- Sets how fast trapped air escapes at the end of an air cylinder's stroke; adjusted by hand with a small screwdriver.
- All depths are from the cap's outer face, along one axis:
  - a lip with a 3.2 mm opening, staked once the part is screwed in, its inner side at 1.39 mm, which must stop the part fully open;
  - a 4 mm bore to 6.5 mm;
  - an M3 thread from 6.5 to 11.5 mm;
  - a 2.8 mm drilling that crosses the thread at 10.5 mm and leads the air away, which the part must not block;
  - a chamber 2.5 mm wide, whose cone ends at 14.4 mm in a 1.2 mm bleed hole.
- Sealing: an O-ring of 2.5 mm bore and 1 mm cord, which also keeps the setting against vibration.
- Travel: three turns from shut to fully open, with fine control near shut.
- Air up to about 10.5 bar, some moisture, -10 to +60 C.
- Quantity: 3,000 a year.

Fine control calls for a slender point on a screw of small pitch. The point tapers from 1.8 to 0.8 mm over 3 mm, so it shuts the 1.2 mm hole 11.5 mm from the head's face. One 0.5 mm turn changes the diameter in the hole by only 0.17 mm. Three turns draw the point right out and bring the head against the lip.

- **Head:** 3.9 mm in the 4 mm bore, too large for the 3.2 mm opening. A slot 0.6 mm wide and deep takes the screwdriver.
- **Groove:** 2.5 mm at its root and 1.3 mm wide. The ring has 0.75 mm of radial room for a 1 mm cord, a 25% squeeze, which seals and gives the friction that holds the setting.
- **Thread:** 3.2 mm long behind a relief. About 2.6 mm stays engaged when fully open. Its end then lies 9.1 mm deep, just short of the drilling, which spans 9.1 to 11.9 mm; shut, it lies at 10.6 mm and still leaves 1.3 mm of the drilling open beside the slimmer stem.

It is turned from C360 brass, which cuts cleanly at this size, and nickel plated against moisture.

The model, in CadQuery:

```python
"""Cushion needle. The slotted head lies at z = 0, the point up z."""

import cadquery as cq

LEAD = 0.3  # chamfer on the head's inner end and on the thread's end
NEEDLE_HEAD_D, NEEDLE_HEAD_L, NEEDLE_SLOT_W, NEEDLE_SLOT_DEEP = 3.9, 3.4, 0.6, 0.6
NEEDLE_RING, NEEDLE_GROOVE_AT, NEEDLE_GROOVE_W = (2.5, 1), 1.3, 1.3
NEEDLE_RELIEF_D, NEEDLE_RELIEF_W, NEEDLE_THREAD_TO = 2.2, 1.1, 7.7
STEM_D, STEM_TO, POINT_D, NEEDLE_L = 1.8, 9.7, 0.8, 12.7

head, root, relief = NEEDLE_HEAD_D / 2, NEEDLE_RING[0] / 2, NEEDLE_RELIEF_D / 2
groove_end, relief_end = NEEDLE_GROOVE_AT + NEEDLE_GROOVE_W, NEEDLE_HEAD_L + NEEDLE_RELIEF_W
needle = (
    cq.Workplane("XZ")
    .polyline([
        (0, 0), (head, 0), (head, NEEDLE_GROOVE_AT), (root, NEEDLE_GROOVE_AT), (root, groove_end), (head, groove_end),
        (head, NEEDLE_HEAD_L - LEAD), (head - LEAD, NEEDLE_HEAD_L), (relief, NEEDLE_HEAD_L), (relief, relief_end), (1.5, relief_end),
        (1.5, NEEDLE_THREAD_TO - LEAD), (1.5 - LEAD, NEEDLE_THREAD_TO), (STEM_D / 2, NEEDLE_THREAD_TO), (STEM_D / 2, STEM_TO),
        (POINT_D / 2, NEEDLE_L), (0, NEEDLE_L),
    ])
    .close()
    .revolve(360, (0, 0), (0, 1))
    .cut(cq.Workplane("XY").box(2 * NEEDLE_HEAD_D, NEEDLE_SLOT_W, NEEDLE_SLOT_DEEP, centered=(True, True, False)))
)

result = needle
```
